A toy robot's arm ends in a round stem, 10 mm in diameter, that lies in a half-round bearing in the front torso shell and must turn there by hand. This part holds the stem's inner end in that bearing, so that the arm stays put while the torso is still open.

Measure x inward from the torso's side along the stem's axis. The stem ends at x = 12.5. The shell offers two posts, 4.8 mm in diameter, at x = 11.3 and 9.2 mm to either side of the axis; their faces lie in the plane of the axis and take 2.3 mm tapping screws. The rear shell's ribs reach in to x = 7.3, and its wall is 10 mm behind the axis.

Worst load: a 15 N knock on an outstretched fist levers the stem's end away from the bearing with about 220 N. Make 240,000 a year, the same for left and right arms.

The load pulls straight off the posts, so the part is a saddle: an arch over the stem with a flat foot on each post. It is symmetrical, and one ABS moulding from a plain two-half mould fits either arm.

The arch has a radius of 5.15 mm, which gives the stem 0.15 mm of play to turn in. It is 1.6 mm thick and as wide as the posts, 4.8 mm. Each side of the arch carries half the load: 110 N / (4.8 x 1.6 mm) = 14 MPa, well inside ABS. Bending where the arch meets the foot comes near what ABS can take, so it needs a pull test. The screw heads sit close beside the arch, which keeps that lever short.

The feet have 2.6 mm holes and rounded ends, and reach 11.8 mm from the axis. Along the stem the keeper starts at x = 8.9, clear of the rear shell's ribs.

CAD program (OpenSCAD, mm):

```openscad
// Stem keeper. A saddle over the shoulder stem's inner end: it holds the arm in the front shell.
// x runs along the stem from the screws' centres, which lie at the brief's x = 11.3; z = 0 is the posts' faces, and the arch rises from there.

$fn = 96;

wall = 1.6;
draft = 1;  // degrees, on outer faces
play = 0.15;  // a side, in moulded journals
clear_d = 2.6;
boss_d = 4.8;
stem_r = 5;
keeper_screw_y = 9.2;

r = stem_r + play;
half = boss_d / 2;
corner_r = 2;
eps = 0.01;

// A plate with rounded corners that leans in by its draft.
module pad(x, y, h) {
    hull()
        for (i = [-1, 1], j = [-1, 1])
            translate([i * (x - corner_r), j * (y - corner_r), 0])
                cylinder(h = h, r1 = corner_r, r2 = corner_r - h * tan(draft));
}

// A square-cornered block that leans in by its draft.
module block(x, y, h) {
    by = h * tan(draft);
    linear_extrude(height = h, scale = [(x - by) / x, (y - by) / y])
        square([2 * x, 2 * y], center = true);
}

// A cylinder along x, centred on the origin.
module rod(r, length) {
    rotate([0, 90, 0])
        cylinder(h = length, r = r, center = true);
}

module keeper() {
    difference() {
        union() {
            pad(half, keeper_screw_y + 2.6, wall);
            intersection() {
                rod(r + wall, 6);
                block(half, 8, 8);
            }
        }
        rod(r, 6);
        for (y = [-keeper_screw_y, keeper_screw_y])
            translate([0, y, -eps])
                cylinder(h = wall + 2 * eps, d = clear_d);
    }
}

keeper();
```
